- Covers the underside of the right half of a UAV's tailplane.
- Datum: the leading edge at the aircraft's middle; x aft, y outboard.
- The aerofoil is 77.5 thick at x 195 and ends at x 659. A spar 50 wide stands at x 195, ribs at y 0, 620, 1,240 and 1,860. A rear spar at x 439 to 444 carries the elevator's servo and hinge brackets.
- A fin with curved sides stands at y 2,000, about 84 thick.
- An elevator hinges at x 499 from y 4 to 1,945; it swings 25° up and 15° down.
- Its servo fills x 339 to 439, y 34 to 154, and is taken out forward, outboard and down. Screws of two more hinge brackets, near y 975 and 1,937, need a hex key from below.
- Air load about 1.9 kPa.
- 24 a year.

Access decides most of this skin, since servo and hinges can be reached only from below. I stretch 0.91 mm 5052-H32 over a punch, which gives the nose its curve, and trim the openings afterwards.

The servo gets an opening of 166 × 230 mm with 14 mm corners, large enough to move the case forward and outboard off its seat. Eight 5.4 mm holes round it take clinch nuts for a lid. Each of the two other brackets has a 50 mm hole ahead of it, from x 361 to 411; rubber plugs close them. A plain 5 mm hex key fails there: seated in a screw at x 436, its 28 mm leg comes down at x 408 to 413, on the hole's rear edge. A small bit ratchet with a 50 mm hex bit works, since its handle comes down near x 390 and needs only a few degrees of swing.

The rear edge stops 14 mm ahead of the elevator's hinge. Outboard of the elevator a narrow strip runs on to the trailing edge. The outer edge follows the fin's side at 1.5 mm, so the skin can go on after the fin is closed. Ribs and both spars are bonded to its inner face, and no rivets disturb the surface.

The part in CadQuery (millimetres):

```python
"""Right lower tail skin, drawn in the aircraft's frame with z up: the brief's datum lies at x 9325, y 0, z 2724."""

import math
import cadquery as cq

UPPER, LOWER = 1, -1
RIGHT = 1
FAR = 3000  # reach of a cut that goes right through
LIGHT_SKIN = 0.91
JOINER = 19.05
LAP = 18  # from a screw row to the edge of a cover, and to the edge of the skin under it
BOOM_Y = 2000
HATCH_R = 14
NOSE_R, SURFACE_CHORD, EDGE_T = 23, 160, 3.2
SHROUD = 14
KNEE = 62
WEDGE = (NOSE_R - EDGE_T / 2) / SURFACE_CHORD
BRACKET_W = 15.88
BUSH_FLANGE = 1.5
END_PLAY = 0.5
HORN_Y = BRACKET_W + BUSH_FLANGE + END_PLAY
SERVO_HATCH_X, SERVO_HATCH_Y = (-256, -90), (44, 274)
KEY_HOLE_X, KEY_HOLE = -113, 50  # a bit ratchet with a long hex bit swings in a plugged hole beside each bracket's screws
FIN_NOSE = ((1061, 9120), (1211, 9037), (1318, 8955), (1400, 8850), (1500, 8700), (1580, 8720), (1660, 8860), (1755, 8955),
            (1875, 9025), (2205, 9150), (2690, 9312), (2870, 9380))
FIN_FOOT = 1061
FIN_TOP = 2870
FIN_T = 84
FIN_TAIL_X = (9831, 10000)  # at the foot and the top
RUDDER_X, RUDDER_LEAN = 9576, 7  # the hinge at the fin's foot
FIN_SPAR_X = 9290
FIN_SPAR_LEAN = 11.5
TAIL_Z = 2724
TAIL_NOSE_X = 9325
TAIL_SPAR_X = 9520
TAIL_END_X = 9984
TAIL_T = 77.5
ELEVATOR_Y = (4, 1945)
NUT_HOLE = 5.4


def tan(degrees):
    return math.tan(math.radians(degrees))


def spread(a, b, count):
    """count even steps from a to b, with both ends."""
    return [a + (b - a) * k / count for k in range(count + 1)]


def slopes(rows):
    rates = [(b[1] - a[1]) / (b[0] - a[0]) for a, b in zip(rows, rows[1:])]
    return [rates[0], *(2 * p * q / (p + q) if p * q > 0 else 0 for p, q in zip(rates, rates[1:])), rates[-1]]


def faired(rows, key):
    """The value at key, on a smooth curve that never overshoots the given rows."""
    k = max(i for i, row in enumerate(rows[:-1]) if row[0] <= key)
    (start, a), (end, b) = rows[k:k + 2]
    p, q = slopes(rows)[k:k + 2]
    h = end - start
    t = (key - start) / h
    return (1 + 2 * t) * (1 - t) ** 2 * a + t * (1 - t) ** 2 * h * p + t * t * (3 - 2 * t) * b + t * t * (t - 1) * h * q


def on_curve(corners, t):
    return tuple((1 - t) ** 3 * a + 3 * t * (1 - t) ** 2 * b + 3 * t * t * (1 - t) * c + t ** 3 * d for a, b, c, d in zip(*corners))


def heading(corners, t):
    return cq.Vector(tuple((1 - t) ** 2 * (b - a) + 2 * t * (1 - t) * (c - b) + t * t * (d - c) for a, b, c, d in zip(*corners))).normalized()


def curve_through(corners, start, middle, end):
    """A cubic that begins and ends in the same directions as the given one, through three new points."""
    a, b = heading(corners, 0), heading(corners, 1)
    rest, across_both = (middle - (start + end) * 0.5) * (8 / 3), a.cross(b)
    first, last = (rest.cross(w).dot(across_both) / across_both.dot(across_both) for w in (b, a))
    return [p.toTuple()[:2] for p in (start, start + a * first, end - b * last, end)]


def where(corners, axis, value):
    """The place on a cubic at which one coordinate has the value."""
    low, high, rising = 0, 1, corners[3][axis] > corners[0][axis]
    for _ in range(32):
        t = (low + high) / 2
        low, high = (t, high) if (on_curve(corners, t)[axis] < value) == rising else (low, t)
    return t


def aerofoil(nose, crest, knee, tail, way, out=0.0, rake=0.0):
    """One surface of a section as three cubics: nose to crest, crest to knee, and straight to the tail. rake: how fast the nose moves from section to section."""
    rise, reach, slope = crest[1] - nose[1], knee[0] - crest[0], (tail[1] - knee[1]) / (tail[0] - knee[0])
    front = [nose, (nose[0], nose[1] + 0.62 * rise), (nose[0] + 0.45 * (crest[0] - nose[0]), crest[1]), crest]
    if out:
        points = []
        for t in (0, 0.5, 1):
            ahead = heading(front, t)
            n = cq.Vector(-way * ahead.y, way * ahead.x, 0)
            points.append(cq.Vector(on_curve(front, t)) + n * (out * math.hypot(1, rake * n.x * (1 - t))))
        front = curve_through(front, *points)
    lift = way * out * math.hypot(1, slope)
    middle = [front[-1], (crest[0] + reach / 3, front[-1][1]), (knee[0] - reach / 3, knee[1] + lift - slope * reach / 3), (knee[0], knee[1] + lift)]
    return front, middle, [(x, knee[1] + lift + slope * (x - knee[0])) for x in spread(knee[0], tail[0], 3)]


def level(runs, x):
    """The height of an aerofoil's surface at x."""
    corners = next((run for run in runs if x <= run[-1][0]), runs[-1])
    return on_curve(corners, where(corners, 0, x))[1]


def tail_foil(way, out=0.0):
    back = SURFACE_CHORD + KNEE
    return aerofoil((TAIL_NOSE_X, TAIL_Z), (TAIL_SPAR_X, TAIL_Z + way * TAIL_T / 2), (TAIL_END_X - back, TAIL_Z + way * (EDGE_T / 2 + WEDGE * back)), (TAIL_END_X, TAIL_Z + way * EDGE_T / 2), way, out)


def fin_foil(z, side, out=0.0):
    up = (z - FIN_FOOT) / (FIN_TOP - FIN_FOOT)
    hinge = RUDDER_X + (z - FIN_FOOT) * tan(RUDDER_LEAN)
    tail = FIN_TAIL_X[0] + (FIN_TAIL_X[1] - FIN_TAIL_X[0]) * up
    knee = NOSE_R + (NOSE_R - EDGE_T / 2) * KNEE / (tail - hinge)
    rake = faired(FIN_NOSE, z + 0.5) - faired(FIN_NOSE, z - 0.5)
    crest_foot, crest_top = FIN_SPAR_X - 30, FIN_SPAR_X + (FIN_TOP - 1600) * tan(FIN_SPAR_LEAN)
    crest = crest_foot + (crest_top - crest_foot) * up
    return aerofoil((faired(FIN_NOSE, z), 0), (crest, side * FIN_T / 2), (hinge - KNEE, side * knee), (tail, side * EDGE_T / 2), side, out, rake)


# the skin's section, along the span
outer, inner = tail_foil(LOWER), tail_foil(LOWER, -LIGHT_SKIN)
section = (
    cq.Workplane("XZ")
    .bezier(outer[0])
    .bezier(outer[1])
    .lineTo(*outer[2][-1])
    .lineTo(*inner[2][-1])
    .lineTo(*inner[2][0])
    .bezier(inner[1][::-1])
    .bezier(inner[0][::-1])
    .close()
    .val()
)
skin = cq.Workplane(obj=cq.Solid.makeLoft([section, section.translate(cq.Vector(0, BOOM_Y, 0))], True))

# the room for the elevator
hinge_x, hinge_y = TAIL_END_X - SURFACE_CHORD, ELEVATOR_Y[0]
length = ELEVATOR_Y[1] - ELEVATOR_Y[0]
skin = skin.cut(
    cq.Workplane("XY", origin=(hinge_x - SHROUD, hinge_y - 20, 0))
    .rect(400 + SHROUD, length + 24, centered=False)
    .extrude(FAR, both=True)
)

# the servo's opening
x0, x1 = (hinge_x + x for x in SERVO_HATCH_X)
low, high = (hinge_y + y for y in SERVO_HATCH_Y)
skin = skin.cut(
    cq.Workplane("XY", origin=((x0 + x1) / 2, (low + high) / 2, 0))
    .rect(x1 - x0, high - low)
    .extrude(FAR, both=True)
    .edges("|Z")
    .fillet(HATCH_R)
)

# the cover's screws, square to the skin
rows = spread(low - LAP, high + LAP, 2)
screws = []
for k, x in enumerate(spread(x0 - LAP, x1 + LAP, 2)):
    slope = (level(outer, x + 1) - level(outer, x - 1)) / 2
    for y in rows if k != 1 else (rows[0], rows[-1]):
        seat = cq.Plane(origin=(x, y, level(outer, x)), xDir=(1, 0, slope), normal=(slope, 0, -1))
        screws.append(cq.Workplane(seat).workplane(offset=-8).circle(NUT_HOLE / 2).extrude(16).val())
skin = skin.cut(cq.Workplane(obj=cq.Compound.makeCompound(screws)))

# Each key hole is moved off the rib that stands beside its bracket.
pitch = (length - 2 * HORN_Y + JOINER) / 2
middle = HORN_Y - JOINER / 2 + pitch
key_holes = [
    (hinge_x + KEY_HOLE_X, hinge_y + middle - BUSH_FLANGE / 2 + math.copysign(8, length / 2 - middle)),
    (hinge_x + KEY_HOLE_X, hinge_y + length - BRACKET_W / 2 - 22),
]
skin = skin.cut(cq.Workplane("XY").pushPoints(key_holes).circle(KEY_HOLE / 2).extrude(FAR, both=True))

# the end that follows the fin
fin_low = fin_foil(TAIL_Z - TAIL_T / 2, RIGHT, 1.5)
fin_high = fin_foil(TAIL_Z + TAIL_T / 2, RIGHT, 1.5)
edge = [(x, BOOM_Y - max(level(fin_low, x), level(fin_high, max(x, 9345)))) for x in spread(TAIL_NOSE_X - 3, TAIL_END_X + 3, 24)]
skin = skin.cut(
    cq.Workplane("XY")
    .moveTo(edge[0][0], BOOM_Y + 10)
    .lineTo(*edge[0])
    .spline(edge[1:], includeCurrent=True)
    .lineTo(edge[-1][0], BOOM_Y + 10)
    .close()
    .extrude(FAR, both=True)
)

result = skin
```
